- Keeps a small downward-looking camera in place on a quadcopter's 2 mm floor plate.
- Datum: the lens axis at the plate's top face, y to the nose.
- The camera stands on the plate with its lens in a hole. Its circuit board is 16 x 16 mm, and its highest point is 6.4 mm above the plate. Mass 2 g.
- Two foam pads, 10 x 3.5 x 2 mm, hold it down at y = ±4, squeezed by about 30 %.
- A ribbon 10 mm wide leaves toward the tail, about 5.6 mm above the plate.
- Two M3 screws come up through the plate at x = ±13, standing 4 mm proud.
- Rotor vibration; indoor air.
- 200 pieces a year.

The cap is a box that fits round the camera's board: 16.4 mm inside, with 0.2 mm of play on each side. PA12 printing makes it without tooling, with walls of 1.5 mm.

Inside it is 7.8 mm high. Above the camera's 6.4 mm that leaves 1.4 mm for the 2 mm foam, which keeps a steady push on the camera against vibration.

The wall toward the tail has an opening 12 mm wide and 6.4 mm high for the ribbon. Rounded ears, 8 mm wide, run the full height at x = ±13. Each has a hole 4 mm across and 5.5 mm deep for a pressed-in M3 insert, with 2.8 mm of nylon left between the hole and the pocket.

The model, in CadQuery:

```python
"""Flow camera cap."""

import cadquery as cq

PRINT_WALL = 1.5
PRINT_PLAY = 0.2
RIBBON_W = 12
INSERT_D = 4
INSERT_HOLE_L = 5.5
BOSS_D = 8
FLOW_BOARD = 16
FLOW_H, FLOW_SCREW_X = 6.4, 13
FOAM_ROOM = 1.4

room, inside = FLOW_BOARD + 2 * PRINT_PLAY, FLOW_H + FOAM_ROOM
outside, height = room + 2 * PRINT_WALL, inside + PRINT_WALL

ears = cq.Workplane("XY").slot2D(2 * FLOW_SCREW_X + BOSS_D, BOSS_D).extrude(height)
cap = (
    cq.Workplane("XY")
    .rect(outside, outside)
    .extrude(height)
    .union(ears)
    # the corners of the box and those between box and ears
    .edges("|Z")
    .filter(lambda edge: abs(edge.Center().x) < outside / 2 + 0.1)
    .fillet(1)
)

board = cq.Workplane("XY").box(room, room, inside, centered=(True, True, False))
ribbon = (
    cq.Workplane("XY")
    .box(RIBBON_W, room, FLOW_H, centered=(True, False, False))
    .translate((0, -room, 0))
)
inserts = (
    cq.Workplane("XY")
    .pushPoints([(-FLOW_SCREW_X, 0), (FLOW_SCREW_X, 0)])
    .circle(INSERT_D / 2)
    .extrude(INSERT_HOLE_L)
)

result = cap.cut(board).cut(ribbon).cut(inserts)
```
